This part carries a 96-well plate under the needles of a washer and holds the magnets. It lifts off by hand.

Datum: plate middle, this part's underside; the deck is at z -5.

- Bar: 8 mm, along y at x -57, axis z 4, under a 1 mm liner. Driver round it: 16 x 28 mm, middle y -102, top z 11, reached from the left.
- Three glides, 4.08 mm studs 4 mm long: x 51.5, y -85, -15, 45.
- Plate 85.48 x 127.76 mm, foot at z 7, pushed to stops at x 42.8, y 63.95. Skirt opening 75 x 111; well undersides z 9.5.
- Magnets 5 mm long, 9 mm pitch, y -49.5 to 49.5: 4 mm at x -27 to 27, 3 mm at x ±34.7.
- Tray 84 x 24 mm at y -85, foot z 7.
- Lever below: z 1.1 to 4.1, x -47 to 55, y -71 to -61.5, with a tail to the rear at x 37 to 46; 5.9 mm pivot at x 50, y -70, swing 2.3 degrees, 3 x 5 mm nose up at x -43.4, y -65.2; 4 mm spring, 12 mm long, behind it at x 8.
- Buffer, ethanol. 1,000 a year.

The carrier must be non-magnetic, flat and accurate where the plate stops, so it is milled from 13 mm aluminium and anodised.

An open groove 8.1 mm wide sits over the bar; a bore would not lift off. A notch of 28.1 mm takes the 28 mm driver with 0.1 mm of play.

The nest is 86.2 x 128.4 mm with a 0.8 mm lead-in. Holes of 6 mm clear its corners, and a 40 mm wide recess gives fingers room at the long sides.

An island of 74 x 108 mm rises into the plate's skirt to z 9.4, 0.1 mm under the wells. The 108 magnet seats are drilled short from below, then milled flat to z 8.9 with an end mill; the point of a 4.2 mm drill is 1.3 mm long and would break through the island's face. The 0.5 mm skin keeps buffer off the magnets and costs little field. The seats are 4.2 and 3.1 mm wide, for glue.

Pockets 4.4 mm deep in the underside hold lever and spring; the edge of one stops the lever when no plate is in. A 12 mm hole lets the nose through. A seat 0.4 mm larger than the tray holds it.

The model, in CadQuery:

```python
"""Magnetic carrier. The magnets are glued in from below, under the island's closed face. A plate with low wells stands on that face."""

from math import radians, sin
import cadquery as cq

ARM_X = 200
PITCH = 9
BAR_X = 143
BAR_Z = 85
BAR_D = 8
DRIVER_Y = 192
DRIVER_L = 28
CARRIER = cq.Vector(ARM_X, 294, BAR_Z - BAR_D / 2)
CARRIER_X, CARRIER_Y, CARRIER_H, NEST_Z = (-66, 56), (-100, 70), 13, 7
WELL_BASE = 2.5
NEST_X, NEST_Y, LEAD_IN = (-43.4, 42.8), (-64.45, 63.95), 0.8  # SBS nest, 86.2 x 128.4
STRIPS = [(i - 5.5) * PITCH for i in range(12)]
ISLAND, ISLAND_Z, FINGERS = (74, 108), NEST_Z + WELL_BASE - 0.1, ((-51, 66), (-20, 20))  # the island enters an SBS skirt of 75 x 111
MAGNETS = [((i - 3) * PITCH, y) for i in range(7) for y in STRIPS]  # like poles up
EDGE_MAGNETS = [(x, y) for x in (-34.7, 34.7) for y in STRIPS]
MAGNET_SEAT, EDGE_SEAT, MAGNET_TOP = 4.2, 3.1, ISLAND_Z - 0.5
TRAY_Y = -85
TRAY_L = 84
TRAY_W = 24
TRAY_SEAT = (TRAY_L + 0.4, TRAY_W + 0.4)
GLIDES = [(51.5, y) for y in (-85, -15, 45)]
GROOVE_X = BAR_X - ARM_X
LINER_T = 1
LEVER, LEVER_Z, LEVER_Y, LEVER_END, LEVER_SWING = (50, -70), (1.1, 4.1), (-71, -61.5), -47, 2.3
NOSE_HOLE = (-43.3, -63.8)
NOSE_HOLE_D = 12
SPRING_AT = cq.Vector(8, LEVER_Y[0], LEVER_Z[0] + 1.1)
SPRING_L = 12
LEVER_STOP, POCKET_H = LEVER_Y[1] + (LEVER[0] - LEVER_END - 2) * sin(radians(LEVER_SWING)), LEVER_Z[1] + 0.3
POCKETS = [((-50, 62), (-78, LEVER_STOP)), ((34, 47.5), (-106, -70)), ((SPRING_AT.x - 5.2, SPRING_AT.x + 5.2), (SPRING_AT.y - SPRING_L, -70))]  # for the lever, its tail and its spring


def block(xs, ys, zs):
    return cq.Workplane("XY", origin=(xs[0], ys[0], zs[0])).box(
        xs[1] - xs[0], ys[1] - ys[0], zs[1] - zs[0], centered=False
    )


def rods(d, points, z, length):
    return cq.Workplane("XY", origin=(0, 0, z)).pushPoints(points).circle(d / 2).extrude(length)


def about(middle, size):
    return middle - size / 2, middle + size / 2


def rectangle(xs, ys):
    return [(xs[0], ys[0]), (xs[1], ys[0]), (xs[1], ys[1]), (xs[0], ys[1])]


def pocket(xs, ys, zs, r=3.1):
    return block(xs, ys, zs).edges("|Z").fillet(r)


def carrier_blank():
    """The outline with the bar's groove, the tray's seat and the glides' holes. An open groove in place of a bore lets the carrier lift off the bar."""
    (x0, x1), (y0, y1), (a, b) = CARRIER_X, CARRIER_Y, about(DRIVER_Y - CARRIER.y, DRIVER_L + 0.1)
    return (
        cq.Workplane("XY")
        .polyline([(x0, a - 6), (-40, a - 6), (-40, y0), (x1, y0), (x1, y1), (x0, y1), (x0, b), (-45.5, b), (-45.5, a), (x0, a)])
        .close()
        .extrude(CARRIER_H)
        .edges("|Z")
        .filter(lambda e: e.Center().x > x0 + 1 or e.Center().y > 0)
        .fillet(3.5)
        .cut(block(about(GROOVE_X, BAR_D + 0.1), (-130, 80), (0, BAR_D + LINER_T)))
        .cut(pocket(about(0, TRAY_SEAT[0]), about(TRAY_Y, TRAY_SEAT[1]), (NEST_Z, NEST_Z + CARRIER_H), 4))
        .cut(rods(4, GLIDES, 0, 5))
    )


# the nest, with a lead-in around its rim
carrier = (
    carrier_blank()
    .cut(block(NEST_X, NEST_Y, (NEST_Z, CARRIER_H)))
    .edges(
        cq.selectors.BoxSelector(
            (NEST_X[0] - 1, NEST_Y[0] - 1, CARRIER_H - 0.1),
            (NEST_X[1] + 1, NEST_Y[1] + 1, CARRIER_H + 0.1),
        )
    )
    .chamfer(LEAD_IN)
    .cut(rods(6, rectangle(NEST_X, NEST_Y), NEST_Z, CARRIER_H))
)
carrier = carrier.cut(pocket(*FINGERS, (NEST_Z, CARRIER_H), 4))  # room for fingers at the plate's long sides

island = (
    cq.Workplane("XY", origin=(0, 0, NEST_Z))
    .rect(*ISLAND)
    .extrude(ISLAND_Z - NEST_Z)
    .edges("|Z")
    .fillet(3)
)
carrier = (
    carrier.union(island)
    .cut(rods(MAGNET_SEAT, MAGNETS, 0, MAGNET_TOP))
    .cut(rods(EDGE_SEAT, EDGE_MAGNETS, 0, MAGNET_TOP))
    .cut(rods(6, [LEVER], 0, CARRIER_H))
    .cut(rods(NOSE_HOLE_D, [NOSE_HOLE], 0, CARRIER_H))
)
for xs, ys in POCKETS:
    carrier = carrier.cut(pocket(xs, ys, (0, POCKET_H)))

result = carrier
```
